On the outer end of a cart's wheel shaft, a spherical roller bearing with a 110 mm bore must be held against the spacer and wheel behind it. The shaft ends 1 mm inside the bearing's outer face and has an M16 thread in its centre. A fixed cover closes the end; its pocket is 180 mm in diameter and its floor stands 17 mm beyond the bearing's face. The inner ring may be touched up to 140 mm in diameter. Design the retainer, which turns with the shaft at 8.5 rpm in grease and may see 15 kN of side force from the wheel. The maker needs 60 a year.

Only 17 mm separate the bearing from a cover that stands still, so the retainer and its screw must both fit in that depth.

It is a disc of C45, 130 mm in diameter and 14 mm thick, turned from a sawn slice and blackened. The diameter overlaps the 110 mm bore by 10 mm all round and stays inside the 140 mm limit, so it presses on the inner ring only. The thickness leaves 3 mm to the cover.

A raised screw head would strike the cover. The 17.5 mm hole is therefore countersunk at 90° to 32 mm, which sinks an M16 head just below the face. Because the shaft stops 1 mm short, the disc bears on the ring and not on the shaft, and the screw's pull really clamps the stack. Both rims have 1 mm chamfers.

The model, in CadQuery:

```python
"""Shaft end plate."""

import cadquery as cq

COLLAR_D = 130
END_PLATE_T = 14
CLEAR = {6: 6.6, 12: 13.5, 16: 17.5}

SINK_D = 30

plate = (
    cq.Workplane("XY")
    .circle(COLLAR_D / 2)
    .extrude(END_PLATE_T)
    .edges("%CIRCLE")
    .chamfer(1)
    .faces(">Z")
    .workplane()
    .cskHole(CLEAR[16], SINK_D + 2, 90)
)

result = plate
```
